In a heated wafer chuck, this plate is held at the chuck's own potential, so that leakage to earth comes from it and not from the chuck. Radii and angles are about the chuck's axis.

- Up to 500 V to earth, 150 °C; 480 W of heat passes upward.
- Above: a flat alumina disc. Below: a ceramic disc, 190 mm across, with a centring ring 153.9 mm outside and 1.5 mm high, and four M4 screws at radius 86, from 60°.
- Heater pack from below: 152 mm across, 8.1 mm deep with its heads; six M3 screws at radius 52, from 30°, in 6 mm bushes.
- Four screws at radius 86, from 15°, pull the chuck down with 200 N each. Their insulating sleeves are 7.9 mm across, with 11 mm collars. Collar, washer, spring and head are 7.8 mm high and must end inside the plate.
- An M6 sensor, 12 mm off centre at 0°; two M3 cable lugs on the rim, at 120 and 140°.
- 60 a year.

The plate has to conduct both heat and current, so it is aluminium 6061-T6, turned and then nickel plated. Anodising would insulate the cable lugs.

From below, a pocket 154 mm across and 9 mm deep takes the heater pack with 0.9 mm to spare. Its wall also centres the plate on the ceramic's ring. The floor is 7 mm thick, enough thread for the heater's M3 screws and the M6 sensor. Heat crosses it with a drop of 480 W x 0.007 m / (167 W/mK x 0.0186 m²) = 1.1 K.

The rim round the pocket is 18 mm wide, and both rings of screws run along its middle. Seats 12 mm across and 9 mm deep hide the chuck screws' heads 1.2 mm inside. Any leakage along their sleeves then ends in this plate. Above each seat 7 mm of metal carries the 200 N. The four screws from the ceramic have blind threads 10 mm deep, so they never reach the chuck.

Flats, 1 mm deep, seat the lugs.

The part in FreeCAD (millimetres):

```python
"""Guard plate."""

import FreeCAD as App
import Part
from FreeCAD import Vector
from math import cos, radians, sin

UP = Vector(0, 0, 1)
DOWN = Vector(0, 0, -1)
ORIGIN = Vector(0, 0, 0)


def polar(r, angle, z=0):
    return Vector(r * cos(radians(angle)), r * sin(radians(angle)), z)


def circle(r, angles, z):
    return [polar(r, angle, z) for angle in angles]


METRIC = {3: 0.5, 4: 0.7}  # thread pitches
GUARD_D = 190
GUARD_T = 16
STACK_SCREWS, GUARD_SCREWS = (circle(86, range(first, 360, 90), 0) for first in (15, 60))
GUARD_THREAD = 10
SLEEVE_D = 8
SLEEVE_SEAT = (12, 9)
HEATER_D = 152
HEATER_POCKET = 9
HEATER_BORE = HEATER_D + 2
HEATER_SCREWS = circle(52, range(30, 360, 60), 0)
HEATER_BUSH_SEAT = (6.2, 1)
SENSOR_AT = Vector(12, 0, 0)
SENSOR_THREAD = (6, 1, 6)
LUG_ANGLES = (120, 140)
GUARD_LUG_Z = 8
LUG_FLAT = 1


def disc(d, height, edge):
    body = Part.makeCylinder(d / 2, height)
    rims = [e for e in body.Edges if isinstance(e.Curve, Part.Circle)]
    return body.makeChamfer(edge, rims)


def drill(mouths, out, d, depth):
    """Cutters that run from the mouths into the part, against out."""
    return [Part.makeCylinder(d / 2, depth, mouth, out * -1) for mouth in mouths]


def tap(mouths, out, m, depth):
    """Blind threads: the core hole runs three pitches further."""
    pitch = METRIC[m]
    core = drill(mouths, out, round(m - pitch + 0.01, 1), depth + 3 * pitch)
    return core + drill(mouths, out, m, depth)


def at_height(points, z):
    return [Vector(p.x, p.y, z) for p in points]


def lug_seats(d, height, z):
    """Flats on the rim, tapped for ring terminals."""
    cutters = []
    for angle in LUG_ANGLES:
        flat = Part.makeBox(LUG_FLAT + 1, 40, height, Vector(d / 2 - LUG_FLAT, -20, 0))
        cutters.append(flat.rotated(ORIGIN, UP, angle))
        cutters += tap([polar(d / 2 - LUG_FLAT, angle, z)], polar(1, angle), 3, 7)
    return cutters


part = disc(GUARD_D, GUARD_T, edge=0.5)
part = part.cut(drill([ORIGIN], DOWN, HEATER_BORE, HEATER_POCKET))
part = part.cut(drill(at_height(HEATER_SCREWS, GUARD_T), UP, 3, GUARD_T - HEATER_POCKET))
part = part.cut(drill(at_height(HEATER_SCREWS, HEATER_POCKET), DOWN, *HEATER_BUSH_SEAT))
part = part.cut(drill([SENSOR_AT], DOWN, SENSOR_THREAD[0], GUARD_T))
part = part.cut(drill(STACK_SCREWS, DOWN, SLEEVE_D, GUARD_T))
part = part.cut(drill(STACK_SCREWS, DOWN, *SLEEVE_SEAT))
part = part.cut(tap(GUARD_SCREWS, DOWN, 4, GUARD_THREAD))
part = part.cut(lug_seats(GUARD_D, GUARD_T, GUARD_LUG_Z))

result = part.removeSplitter()
Part.show(result)
```
